The grate of a wood-fired grill is a welded rectangle that carries two lift-out cooking inserts. This part is its long side, used at front and rear. Datum: the middle of the rectangle, at its underside.

- The rectangle measures 768 x 560 mm outside. Its short sides are 30 x 30 x 3 mm angle with the ledge inwards, and hang from the lift at their middles.
- Each insert stands on two 15 mm square tubes, 378 mm long, which run along this part at 259 to 274 mm from the datum. Its bars end 274 mm from the datum, and their tops are 23 mm above the ledge.
- Inserts lift out upwards, and food must not roll off.
- Load: up to 320 N, spread along the length.
- The door leaves 290 mm to the front of the datum. The steel channel that caps the rear brick lining leaves 287.5 mm to the rear.
- Over embers, with fat, rain and scrubbing. 600 a year.

The inserts need a ledge, and the food needs a rim. A stock angle gives both in one piece: 30 x 30 x 3 mm in 304, the same as the short sides, so that ledge and rim run on round the corners.

The ledge reaches in to 250 mm from the middle, so the insert's tube, at 259 to 274 mm, bears across its full width with 3 mm left to the upright leg. That leg ends 4 mm above the bars and keeps food on.

Spread over 768 mm, 320 N makes 31 Nm. On the angle's 650 mm³ that is 47 MPa, and it sags about 0.7 mm, which leaves reserve for hot steel.

The bar is sawn to 768 mm with a 45° mitre at each end. The corners close without notching, and the welds lie on the diagonal.

The part in OpenSCAD (millimetres):

```openscad
// Frame rail. Origin: middle of its outer lower edge, 280 mm from the brief's datum; +Y points inwards, to the datum.

$fn = 96;
eps = 0.01;

WALL = 1.5;  // tube wall
STRIP = 3;   // flat bar and angle
POST = 25;
POST_XS = [-50, 756];
SLEEVE = 30;
GROWTH = 9;
FRAME_LEFT = POST_XS[0] + POST / 2 + GROWTH + WALL;
FRAME_RIGHT = POST_XS[1] - SLEEVE / 2;
GRATE_W = FRAME_RIGHT - FRAME_LEFT;
ANGLE = 30;
w = ANGLE;
h = ANGLE;
wall = STRIP;
length = GRATE_W;
mitred = true;

module stock(length) {
    rotate([90, 0, 90])
        linear_extrude(height = length, center = true)
            polygon([[0, 0], [w, 0], [w, wall], [wall, wall], [wall, h], [0, h]]);
}

module mitre() {
    translate([0, 0, -eps])
        linear_extrude(height = h + 2 * eps)
            polygon([
                [-length / 2 - eps, -eps],
                [length / 2 + eps, -eps],
                [length / 2 - w - eps, w + eps],
                [-length / 2 + w + eps, w + eps]
            ]);
}

if (mitred) {
    intersection() {
        stock(length + 2 * eps);
        mitre();
    }
} else {
    stock(length);
}
```
